The feedback connector of a rod actuator must be lifted clear of a rail beside the machine. A block is wanted that carries it on the encoder's housing. Positions are from the wire port's centre.

- Housing: flat pad 42.6 mm wide and 49.5 mm long, with M3 threads 25.4 mm across by 26.8 mm along, 7.5 mm deep.
- A foam gasket lies between, held to 1 mm by spacers; it needs a flat face.
- Connector: M23, 25 mm square flange, four M2.5 screws 19.8 mm apart that enter 5.3 mm; its skirt is 16.9 mm across. It may be turned about its axis.
- Flange face at least 10 mm above the block's underside.
- An insulating tube, 17 mm outside, runs from the skirt down into the housing.
- The connector must come off without loosening the block. Water jets; 1,000 a year.

Two screw patterns compete for the same corners. With the connector square to the block, only 0.2 mm of metal would be left between its M2.5 threads and the counterbores of the M3 screws. Turned by 14°, the thinnest wall is 1.4 mm, and the flange still clears the screw heads.

The block is 12.7 mm high. That meets the lift asked for and lets the connector's threads, 6.2 mm deep, end blind, so water cannot follow them. The M3 heads sink 4 mm.

A 17 mm bore runs straight through for the connector's skirt and the insulating tube. The underside is left plain, because the gasket wants a flat face; at 38 by 40.5 mm it leaves a broad sealing band round the bore.

It is milled from 6061 flat bar. Apart from the underside, everything is cut from above in one setting.

The model, in FreeCAD:

```python
"""Signal riser."""

from math import cos, radians, sin

import FreeCAD as App
import Part
from FreeCAD import Vector

SIDE_D = 6.35
SIGNAL_RISER = dict(size=(38, 40.5), h=12.7, screws=(25.4, 26.8), d=3, sink=(6, 4), turn=14, bore=12.7)
RISER_BORE = 17
CLEARANCE = {2.5: 2.9, 3: 3.4}
FLANGE_HOLES = 19.8


def polar(r, angle):
    return r * cos(radians(angle)), r * sin(radians(angle))


def grid(width, length, turn=0):
    """The four corners of a hole pattern."""
    c, s = polar(1, turn)
    return [(x * c - y * s, x * s + y * c) for x, y in ((i * width / 2, j * length / 2) for i, j in ((1, 1), (-1, 1), (-1, -1), (1, -1)))]


FLANGE_TAP = 6.2
THREAD_PITCH = {2.5: 0.45, 3: 0.5, 5: 0.8, SIDE_D: 1.27}


def tapped(d, deep):
    """A blind tapped hole below z = 0: the thread, then the rest of the tap drill's hole."""
    core, floor = round(d - THREAD_PITCH[d], 1 if d > 3 else 2), -deep - 1.8 * THREAD_PITCH[d]
    thread = Part.makeCylinder(d / 2, deep, Vector(0, 0, -deep))
    drill = Part.makeCylinder(core / 2, -deep - floor, Vector(0, 0, floor))
    tip = Part.makeCone(0.01 / 2, core / 2, 0.3 * core, Vector(0, 0, floor - 0.3 * core))
    return thread.multiFuse([drill, tip]).removeSplitter()


def riser(size, h, screws, d, sink, turn, bore):
    width, length = size
    block = Part.makeBox(width, length, h, Vector(-width / 2, -length / 2, 0))
    holes = [Part.makeCylinder(RISER_BORE / 2, bore, Vector(0, 0, h - bore))]
    for x, y in grid(*screws):
        shank = Part.makeCylinder(CLEARANCE[d] / 2, h, Vector(x, y, 0))
        head = Part.makeCylinder(sink[0] / 2, sink[1], Vector(x, y, h - sink[1]))
        holes.append(shank.fuse(head).removeSplitter())
    tap = tapped(2.5, FLANGE_TAP)
    for x, y in grid(FLANGE_HOLES, FLANGE_HOLES, turn):
        holes.append(tap.translated(Vector(x, y, h)))
    return block.cut(holes)


result = riser(**SIGNAL_RISER)
Part.show(result)
```
